At the foot of a drone's landing leg, two equal halves join the leg to a skid. The skid runs square across the leg's end. Heights are up the leg from the skid's axis.

- Leg: 16 mm outside, 2 mm wall. It ends at 13.5 mm and has a 5 mm hole through both sides at 20 mm, pointing across the skid. The leg's sawn end isn't accurate enough to set its depth.
- Skid: 10 mm outside, 1 mm wall, with a 3 mm hole through its middle in the same direction.
- Foam sleeves of 19 mm diameter cover the skid from 24 mm each side of the middle. Only they may touch the ground.
- A landing twists the skid about the leg with 2.4 N m. Its heading must survive that.
- Tubes vary a little in diameter and must still be gripped.
- Make 8,000 halves a year, all alike.

Friction on smooth tube can't be trusted with a skid's heading, so each half has pegs that enter the holes in both tubes. At the leg, 2.4 N m becomes about 170 N on each peg. A 4.9 mm peg with a 2 mm core sees 11 MPa of shear. The pegs also set the leg's depth; the seat's floor stays 0.5 mm below its end.

Shells with pegs inside call for moulding, and I take glass-filled nylon. The wall is 1.6 mm round the leg and 2 mm round the skid. The skid sleeve is 48 mm long and fills the space between the foams, and at 7 mm radius it stays off the ground.

The halves stand 0.5 mm apart. Two M3 screws pull on ears beside the leg, which meet on heels at their tips, so the shells wrap the tube instead of the ears bending. A third screw crosses the neck. Its six-sided pocket takes either head or nut, so both halves can be the same.

The model, in build123d:

```python
"""Tee half. The skid runs along y through the origin, the leg up z; the split faces -x."""

from math import cos, radians, tan
from build123d import *

TUBE_D, TUBE_WALL = 16, 1  # diameter of the leg, wall of the skid
LEG_WALL = 2  # bears the tee's pegs
SKID_D, SKID_L = 10, 250
M3_HOLE = 3.2
SPLIT = 0.5  # between the halves, so that their screws bear on the tube
GEAR_H = 170  # underside of the hub to underside of the skid tube
SPLAY = 19
LEG_L = 161  # along its axis; the upper end is mitred and meets the hub's underside
FOAM_D = 19
FOAM_L = 96
FOAM_INSET = 5
DRAFT, CORE_DRAFT = 1.5, 3
TEE_WALL, TEE_SKID_WALL, TEE_H, TEE_SHOULDER, TEE_NECK_D = 1.6, 2, 27, 14, 12.5
TEE_L = SKID_L - 2 * (FOAM_INSET + FOAM_L)  # along the skid; the foam sleeves are pushed on as far as its ends
TEE_SHOULDER_R, TEE_BLEND, TEE_LEAD = 20, 1.5, 0.3
EAR_Y, EAR_Z, EAR_H, EAR_REACH, EAR_FACE, EAR_R, EAR_BLEND = 13, 21.5, 8, 17, 3.5, 2.5, 1
EAR_HEEL = 1.5  # the ears meet at their tips, so the screws pull the shells round the leg and don't bend them
NECK_SCREW_Z = 9
NECK_SEAT, NUT_POCKET_AF, NUT_POCKET_R = 5, 5.7, 0.5
NECK_CORE_Y, NECK_CORE_W, NECK_CORE_H, NECK_CORE_DEPTH = 4.5, 2.4, 4.6, 2.8
LEG_PEG_HOLE, LEG_PEG_AT, LEG_PEG_CORE = 5, 6.5, 2  # from the leg's lower end
LEG_END_GAP = 0.5  # the pegs alone set the leg's depth, so its sawn end stays clear of the seat's floor
SKID_PEG_HOLE = 3
PEG_PLAY, PEG_LEAD = 0.1, 0.3
SKID_Z = FOAM_D / 2
HUB_Z = SKID_Z - SKID_D / 2 + GEAR_H
LEG_END = (HUB_Z - SKID_Z) / cos(radians(SPLAY)) - LEG_L
TEE_SEAT = LEG_END - LEG_END_GAP
TEE_SPLIT = Plane.YZ.offset(SPLIT / 2)
ON_BASE = (Align.CENTER, Align.CENTER, Align.MIN)


def tee_seats():
    """The room inside a tee: seats for skid and leg, less their pegs, and cores that keep the wall even."""
    r = TUBE_D / 2
    leg_peg = Plane((r - LEG_WALL, 0, LEG_END + LEG_PEG_AT), z_dir=(1, 0, 0))
    skid_peg = Plane.YZ.offset(SKID_D / 2 - TUBE_WALL - 2 * PEG_LEAD)
    with BuildPart() as room:
        # Leg seat, with a lead-in and a drafted floor
        with BuildSketch(Plane.XZ.rotated((0, 0, 180))):
            Polygon((0, NECK_SCREW_Z), (r, NECK_SCREW_Z), (r, TEE_H - 2 * TEE_LEAD), (r + TEE_LEAD, TEE_H), (r + TEE_LEAD, 2 * TEE_H), (0, 2 * TEE_H), align=None)
        revolve(axis=Axis.Z)
        split(bisect_by=Plane((r, 0, TEE_SEAT), z_dir=(-tan(radians(CORE_DRAFT)), 0, 1)))
        Cylinder(SKID_D / 2, 2 * TEE_L, rotation=(90, 0, 180))
        with BuildSketch(TEE_SPLIT):
            with Locations((-NECK_CORE_Y, NECK_SCREW_Z), (NECK_CORE_Y, NECK_SCREW_Z)):
                SlotOverall(NECK_CORE_H, NECK_CORE_W, rotation=90)
        extrude(amount=NECK_CORE_DEPTH, taper=2 * CORE_DRAFT)
        # Pegs with chamfered tips; the leg's is hollow
        for tip, hole in ((leg_peg, LEG_PEG_HOLE), (skid_peg, SKID_PEG_HOLE)):
            with BuildPart(mode=Mode.SUBTRACT) as peg:
                with Locations(tip):
                    Cylinder((hole - PEG_PLAY) / 2, 2 * LEG_WALL, align=ON_BASE)
                chamfer(peg.edges().sort_by(Axis.X)[0], PEG_LEAD)
        with BuildSketch(leg_peg):
            Circle(LEG_PEG_CORE / 2)
        extrude(amount=LEG_WALL, taper=CORE_DRAFT)
    return room.part


r_leg, r_skid = TUBE_D / 2 + TEE_WALL, SKID_D / 2 + TEE_SKID_WALL
seats = tee_seats()
with BuildPart() as tee:
    # Leg sleeve and neck, blended into the skid sleeve
    with BuildSketch(Plane.XZ.rotated((0, 0, 180))):
        Polygon((0, 0), (TEE_NECK_D / 2, 0), (r_leg, TEE_SHOULDER), (r_leg, TEE_H), (0, TEE_H), align=None)
    revolve(axis=Axis.Z)
    fillet(tee.edges().filter_by(GeomType.CIRCLE).sort_by(Axis.Z)[1], TEE_SHOULDER_R)
    Cylinder(r_skid, TEE_L, rotation=(90, 0, 180))
    fillet(tee.edges().filter_by(GeomType.BSPLINE), TEE_BLEND)
    # One half, its ends drafted from the split
    with BuildSketch(TEE_SPLIT):
        with Locations((0, TEE_H)):
            Rectangle(TEE_L, 2 * TEE_H, align=(Align.CENTER, Align.MAX))
    extrude(amount=TUBE_D, taper=DRAFT, mode=Mode.INTERSECT)
    # Ears, and the heels at their tips
    with BuildSketch(TEE_SPLIT):
        with Locations((0, EAR_Z)):
            RectangleRounded(2 * EAR_REACH, EAR_H, EAR_R)
    extrude(amount=EAR_FACE - SPLIT / 2, taper=CORE_DRAFT)
    fillet(tee.edges(Select.NEW).filter_by(lambda e: e.center().X > SPLIT and e.center().Y ** 2 + e.center().X ** 2 < (r_leg + SPLIT) ** 2), EAR_BLEND)
    with BuildSketch(Plane.YZ):
        with Locations((0, EAR_Z)):
            RectangleRounded(2 * EAR_REACH, EAR_H, EAR_R)
            Rectangle(2 * (EAR_REACH - EAR_HEEL), EAR_H, mode=Mode.SUBTRACT)
    extrude(amount=SPLIT / 2)
    add(seats, mode=Mode.SUBTRACT)
    # Screw holes; the neck's pocket takes a head or holds a nut
    with BuildSketch(TEE_SPLIT):
        with Locations((-EAR_Y, EAR_Z), (EAR_Y, EAR_Z), (0, NECK_SCREW_Z)):
            Circle(M3_HOLE / 2)
    extrude(amount=NECK_SEAT, mode=Mode.SUBTRACT)
    with BuildSketch(Plane.YZ.offset(NECK_SEAT)) as pocket:
        with Locations((0, NECK_SCREW_Z)):
            RegularPolygon(NUT_POCKET_AF / 2, 6, major_radius=False)
        fillet(pocket.vertices(), NUT_POCKET_R)
    extrude(amount=r_leg, taper=-CORE_DRAFT, mode=Mode.SUBTRACT)

result = tee.part
```
